Each grease-filled worm gearbox of a hull crawler has a through axle. A cap on each side carries one axle bearing and the shaft seal, and closes the case. With four in a robot, 800 are needed a year.

Along the axle, outward from the case's side face:
- Case bore 108 mm; eight M5 threads on a 118 mm circle.
- Tapered bearing 35 x 62 x 18 mm, from -16 to +2 mm. Its 14 mm wide cup is at the outer end.
- Lip seal 35 x 52 x 7 mm, between +3 and +10 mm.
- A shim, nominally 0.5 mm, goes between case and cap to set the bearings.
- A magnet hanger plate lies at +6 mm, under the same screws, and centres on the cap with a 76.4 mm bore. It pulls with 2 kN.
- The wheel turns at +17 mm.
- At peak torque the bearing brings 5 kN radially and up to 3.1 kN outward: 1.2 kN from the worm, and 1.9 kN that the bearings' taper makes of the radial load.
- Salt water outside.

Bearing and seal must share one axis, so the cap is turned, with spigot, bearing seat and seal seat cut in one chucking. 6061-T6 is enough: 5 kN over a 62 x 14 mm seat is under 6 MPa.

The seat is 61.98 mm, a light press on the cup, and ends in a shoulder at +2 mm that takes the outward thrust. A 76 mm boss leaves 7 mm of wall round the bearing. The same diameter carries on outside the flange, where it centres the hanger plate. The boss ends at +12 mm, 5 mm short of the wheel.

The spigot is 107.9 mm and carries an O-ring groove. A 2.5 mm cord is squeezed into 1.9 mm there, which seals the case whatever the shim's thickness. The flange is 5.5 mm thick, so with the nominal shim its face comes to +6 mm. Its eight 5.5 mm holes are drilled in a jig.

CAD program (CadQuery, mm):

```python
"""Bearing cap. Carries one axle bearing and its lip seal; z runs outward from the case's side."""

import cadquery as cq

PRESS = 0.02
CLEAR = {3: 3.4, 4: 4.5, 5: 5.5, 6: 6.6, 8: 9, 10: 11}
AXLE_SEAT, AXLE_SHOULDER, AXLE_BEARING_D, AXLE_BEARING_W = 35, 26, 62, 18  # tapered roller bearing 32007
SEAL_D = 52
SHIM_T = 0.5  # under each cap; picked in steps of 0.05, to give the tapered bearings 0.05 of end play and to centre the wheel under the worm
CASE_W = 84
CASE_BORE = 108
CAP_D, CAP_FLANGE, CAP_BOSS, CAP_OUT, CAP_SPIGOT = 128, 6, 76, 12, 10
CAP_FIT = 0.1  # its O-ring takes up the play
CAP_PCD = 118


def section(*corners):
    """The half section (r, z) of a round piece; a third number chamfers that corner."""
    points = []
    for before, corner, after in zip(corners[-1:] + corners[:-1], corners, corners[1:] + corners[:1]):
        here = cq.Vector(*corner[:2])
        points += [here + (cq.Vector(*n[:2]) - here).normalized() * corner[2] for n in (before, after)] if len(corner) > 2 else [here]
    return cq.Workplane("XZ").polyline([(p.x, p.y) for p in points]).close()


CAP_IN = AXLE_SHOULDER - CASE_W / 2  # where the bearing starts, from the case's side
CAP_GROOVE = (CASE_BORE - 3.8, -7, 3.15)  # O-ring groove: diameter, start, width

spigot, (root, start, width) = (CASE_BORE - CAP_FIT) / 2, CAP_GROOVE
seat, shoulder, floor = (AXLE_BEARING_D - PRESS) / 2, CAP_IN + AXLE_BEARING_W, CAP_OUT - 2
cap = (
    section((seat, CAP_IN + 3, 1), (CAP_BOSS / 2, CAP_IN + 3, 1), (CAP_BOSS / 2, -CAP_SPIGOT), (spigot, -CAP_SPIGOT, 1),
            (spigot, start), (root / 2, start), (root / 2, start + width), (spigot, start + width), (spigot, SHIM_T),
            (CAP_D / 2, SHIM_T, 0.5), (CAP_D / 2, CAP_FLANGE, 0.5), (CAP_BOSS / 2, CAP_FLANGE), (CAP_BOSS / 2, CAP_OUT, 1),
            (AXLE_SEAT / 2 + 1, CAP_OUT), (AXLE_SEAT / 2 + 1, floor), (SEAL_D / 2, floor), (SEAL_D / 2, shoulder, 0.5), (seat, shoulder))
    .revolve(360, (0, 0), (0, 1))
    .copyWorkplane(cq.Workplane("XY", origin=(0, 0, CAP_FLANGE)))
    .polarArray(CAP_PCD / 2, 22.5, 360, 8)
    .hole(CLEAR[5], CAP_FLANGE)
)

result = cap
```
